Closes the front of a contactor and carries a clip-on auxiliary block. Datum: rim of the cover beneath, z = 0 outward, x across, y up from the centre.

- The rim is 94.7 mm wide and 99.5 high.
- Two 4.2 mm screws with 8 mm heads at (17, 26) and (-17, -26). Posts under them end at z = -8.5; the heads seat at -6.5.
- A moving head, 17 x 8.8 mm, passes through the centre. It stands at z = 10.5 and goes in 9 mm. A pip on its lower edge is 1.8 wide and 1.4 proud. A flag, 4.6 x 4 mm at x = 16, must be visible.
- The block seats at z = 3.5. Its claws slide down under outward lips 3.2 mm above that seat: 17.8 mm across at y = 11, 22.2 at y = -11.7. The upper claws stop at y = 6.6. Its latch holds on a catch between the lower lips: five ribs at 2.8 mm pitch, at y = -12.4, rising 4 mm above the seat.
- It must not fit upside down. The cover has a 7 mm post, flush with the rim, at (-32, -26) and 13.5 mm of free depth at (32, 26).
- No lifters in the mould. Finger-safe.
- Yearly need: 30,000.

Hooks, cups and windows in one thin plate call for injection moulding; I use PA6 V0 with a 2 mm skin.

The lips are undercuts and the mould has no lifters. So the plate is open under each lip, and a straight blade of the core reaches through to form its underside. These openings are 2 mm wide, far too narrow for a finger. The upper hooks end in a stop for the claws, and a ribbed catch stands between the lower ones.

Two cups, 9 mm wide, sink the screw heads and rest on the cover's posts. The head's window is 17.6 x 9.4 mm, 0.3 mm clear a side, and a collar makes it 3.5 mm deep. With the head fully in, its tip is still inside. A notch lets the pip pass, and the flag has its own window, 5.6 x 5 mm.

A hollow pin at (32, 26) reaches 12 mm behind the rim. Upside down it lands on the cover's post, and the plate can't seat.

CAD program (build123d, mm):

```python
"""Front plate. The cover's rim, z = 0 in the brief, lies at z = 110.5 here; x and y are the same."""

from math import radians, tan
from build123d import *

DRAFT = 0.5
PLAY = 0.3
SIDES = (1, -1)
POLE_PITCH = 34
PLINTH_Z = 14
BODY = (96.4, 100.6)
COVER_SCREW_Y = 26
COVER_SCREWS = [(s * POLE_PITCH / 2, s * COVER_SCREW_Y) for s in SIDES]
COVER_Z = 110.5
FRONT_Z = 114
SCREW_HOLE = 4.5
SKIN, CUP_D, CUP_Z, RECESS = 2, 9, 104, 0.7
HEAD = (17, 8.8)
PIP_NOTCH = (2.6, 4.4)
FLAG_X = 16
FLAG = (4.6, 4)
POLARISER_D, POLARISER_AT, POLARISER_Z = 7, (32, 26), 98.5
LABEL_X, LABEL, TOP_LABEL_Y, TOP_LABEL = 15.3, (9, 10), 9.4, (7, 7)
HOOK_Z, HOOK_LIP = 119, 1.8
HOOKS = ((4.8, 2.3, 11, 8.6), (8, 1.3, -11.7, 9.2))  # inner x, stem width, y, length
STOP_X, STOP_W, STOPS = 6.85, 4.1, ((5.8, 2), (-6.5, 2.8))  # y, height
GRILLE_Y, GRILLE_Z, GRILLE_PITCH, GRILLE_RIBS, GRILLE_RIB, GRILLE_RAIL = -12.4, 118, 2.8, 5, (0.9, 4.2), (17, 1.5)
SLIT, SLIT_X, SLIT_Y = (7, 3.4), 4, -9.7
MIDDLE = [(0, 0)]


def pad(size, places, start, end, radius=0, plane=Plane.XY, draft=DRAFT, mode=Mode.ADD):
    """Rectangles (w, h) or circles (d), sketched at start and extruded to end; they narrow by the draft."""
    with BuildSketch() as outline:
        if not isinstance(size, tuple):
            Circle(size / 2)
        elif radius:
            RectangleRounded(*size, radius)
        else:
            Rectangle(*size)
    feature = extrude(outline.sketch, abs(end - start), taper=draft, mode=Mode.PRIVATE)
    way = Rot(0 if end > start else 180, 0, 0)
    add([plane.location * Pos(u, v, start) * way * feature for u, v in places], mode=mode)


def pocket(*sizes, **options):
    pad(*sizes, **options, mode=Mode.SUBTRACT)


def grown(size, by):
    return (size[0] + 2 * by, size[1] + 2 * by)


def body_at(z):
    """The plate's drafted outline at level z; at the rim it is 98.9 high, 0.3 short of the cover at each end."""
    return grown(BODY, -(z - PLINTH_Z) * tan(radians(DRAFT)))


def hook_windows():
    """The room under the lips of the four accessory hooks and the ribs of the catch, open through the plate."""
    with BuildPart() as windows:
        for x, stem, y, length in HOOKS:
            places = [(s * (x + stem + HOOK_LIP / 2 + 0.1), y) for s in SIDES]
            pad((HOOK_LIP + 0.2, length + 0.2), places, FRONT_Z - SKIN, HOOK_Z - HOOK_LIP)
        pad(SLIT, [(s * SLIT_X, SLIT_Y) for s in SIDES], FRONT_Z - SKIN, FRONT_Z)
    return windows.part


with BuildPart() as plate:
    pad(body_at(COVER_Z), MIDDLE, COVER_Z, FRONT_Z, 1.2)
    fillet(plate.edges().group_by(Axis.Z)[-1], 0.8)
    pocket(grown(body_at(COVER_Z), -SKIN), MIDDLE, COVER_Z, FRONT_Z - SKIN, 1)
    pad(CUP_D + 3, COVER_SCREWS, FRONT_Z - SKIN, CUP_Z - SKIN)
    pocket(CUP_D, COVER_SCREWS, FRONT_Z, CUP_Z)
    pocket(CUP_D + 1.2, COVER_SCREWS, FRONT_Z, FRONT_Z - 1, draft=45)
    pocket(SCREW_HOLE, COVER_SCREWS, CUP_Z, CUP_Z - SKIN)
    pad(grown(HEAD, SKIN), MIDDLE, FRONT_Z - SKIN, COVER_Z)  # a collar guides the head through the whole stroke
    # A hollow pin lets it go on one way up only
    pad(POLARISER_D, [POLARISER_AT], FRONT_Z - SKIN, POLARISER_Z)
    pocket(POLARISER_D - 2.2, [POLARISER_AT], POLARISER_Z, FRONT_Z - SKIN)
    # Label recesses; windows for the head, its pip and the flag
    pocket(LABEL, [(s * LABEL_X, 0) for s in SIDES], FRONT_Z, FRONT_Z - RECESS)
    pocket(TOP_LABEL, [(0, TOP_LABEL_Y)], FRONT_Z, FRONT_Z - RECESS)
    pocket(grown(HEAD, PLAY), MIDDLE, FRONT_Z, COVER_Z)
    pocket(PIP_NOTCH, [(0, -HEAD[1] / 2)], FRONT_Z, COVER_Z)
    pocket(grown(FLAG, 0.5), [(FLAG_X, 0)], FRONT_Z, COVER_Z)
    # Hooks with their end stops, and the ribbed catch
    for x, stem, y, length in HOOKS:
        pad((stem + HOOK_LIP, length), [(s * (x + (stem + HOOK_LIP) / 2), y) for s in SIDES], FRONT_Z, HOOK_Z)
    for y, height in STOPS:
        pad((STOP_W, height), [(s * STOP_X, y) for s in SIDES], FRONT_Z, HOOK_Z)
    pad((STOP_W, STOPS[1][1]), [(s * STOP_X / 2, STOPS[1][0]) for s in SIDES], FRONT_Z, GRILLE_Z)
    add(hook_windows(), mode=Mode.SUBTRACT)
    pad(GRILLE_RAIL, [(0, GRILLE_Y)], FRONT_Z, GRILLE_Z - 0.4)
    ribs = [((k - GRILLE_RIBS // 2) * GRILLE_PITCH, GRILLE_Y) for k in range(GRILLE_RIBS)]
    pad(GRILLE_RIB, ribs, FRONT_Z, GRILLE_Z)

result = plate.part
```
